A 50 kg battery module rests on support rails in a 19 inch rack. This part locks its left side to the rack post.

Datum: lower front corner of the case's left side; mm.

- Rack screws are M6, 16.3 outward, 37.7 and 139.3 up. Their place may vary by 0.8 sideways.
- The part may reach 25.05 outward, to keep the standard 482.6 overall.
- The case side offers three M4 threads, 26 back, at 27.35, 82.35 and 137.35 up.
- The rack posts leave 8.75 beside the case, screw heads included.
- The 4U space is 177.8 high.
- If someone pulls both handles with the rack screws still in, 920 N comes forward on this side.

Yearly need: 3,000, for indoor cabinets.

The rack screws and the case threads lie at right angles, so one bent angle of DC01 does the job. The case weight rests on the rails; the ear only has to resist the pull.

The front flange is 25.05 mm wide and 166 mm high. The pull bends the side leg most: from the rack screws to the middle of its sheet is 15.3 mm, so 920 N gives 14,076 N mm. Spread over the full height that is 127 MPa, little under the 140 MPa at which DC01 may begin to yield. But the same moment reaches the three side holes, which leave 152.5 mm of the height: 138 MPa there, and 146 MPa with the rack screws 0.8 mm further out. So the ear as drawn may stay bent after such a pull. It must be made of 2.5 mm sheet, which brings the 146 MPa down to 92 MPa; the local stress near the slots and the side holes still needs a pull test.

The two slots are 6.6 mm wide and open at the outer edge. The centre of their round inner end lies 2.55 mm inside the nominal screw centre, which covers the 0.8 mm variation.

The side leg reaches 36 mm back, 10 mm past its three 4.5 mm holes. At 2 mm thick it leaves 6.75 mm beside the case for washers and screw heads; at 2.5 mm it leaves 6.25 mm, and an M4 pan head on its toothed washer needs 3.9 mm. Exposed corners are rounded to 2 mm.

The part in build123d (millimetres):

```python
"""Left ear."""

from build123d import *

WIDTH = 432.5
HEIGHT = 166
COVER = 1
SKIN = 1.2
FRAME = 1.5
PLATE = 2
IN_Z = HEIGHT - COVER
MID_Z = (SKIN + IN_Z - FRAME) / 2
CLEAR = {3: 3.4, 4: 4.5, 5: 5.5, 6: 6.6}
RACK_WIDTH, EAR_DEPTH, SLOT_X, SLOT_W, SLOT_Z = 482.6, 36, 230, 6.6, (37.7, 139.3)
EAR_SCREWS = [(26, MID_Z + k * 55) for k in (-1, 0, 1)]


def section(plane, points, t, radius=None):
    """Sheet of thickness t along a centre line, bent at an inside radius of t unless one is given."""
    points, radius = [Vector(p) for p in points], radius or t
    across = [Vector(0, 0, 1).cross(b - a).normalized() for a, b in zip(points, points[1:])]
    mitres = [(a + b) * (t / 2 / (1 + a.dot(b))) for a, b in zip(across[:1] + across, across + across[-1:])]
    with BuildSketch(plane) as sketch:
        with BuildLine():
            Polyline([p + m for p, m in zip(points, mitres)] + [p - m for p, m in zip(points, mitres)][::-1], close=True)
        make_face()
        for p, m, a, b in zip(points[1:], mitres[1:], across, across[1:]):
            inward = m if a.cross(b).Z > 0 else -m
            fillet(sketch.vertices().sort_by_distance(p + inward)[0], radius)
            fillet(sketch.vertices().sort_by_distance(p - inward)[0], radius + t)
    return sketch.sketch


def side(s, y, z, x):
    """A place at x on side s, looking outward."""
    return Location((s * x, y, z), (0, s * 90, 0))


def make_right_ear():
    """Its origin is the lower front corner of the case."""
    t, wide = PLATE, (RACK_WIDTH - WIDTH) / 2
    with BuildPart() as ear:
        extrude(section(Plane.XY, [(wide, t / 2), (t / 2, t / 2), (t / 2, EAR_DEPTH)], t), HEIGHT, dir=(0, 0, 1))
        fillet(ear.edges().filter_by(Axis.Y).group_by(Axis.X)[-1] + ear.edges().filter_by(Axis.X).group_by(Axis.Y)[-1], 2)
        with BuildSketch(Plane.XZ):
            with Locations([(SLOT_X - WIDTH / 2 + wide / 2, z) for z in SLOT_Z]):
                SlotCenterToCenter(wide, SLOT_W)
        extrude(amount=-t, mode=Mode.SUBTRACT)
        with Locations([side(1, y, z, t) for y, z in EAR_SCREWS]):
            Hole(CLEAR[4] / 2, t)
    return ear.part


with BuildPart() as ear:
    add(make_right_ear())
    mirror(about=Plane.YZ, mode=Mode.REPLACE)

result = ear.part
```
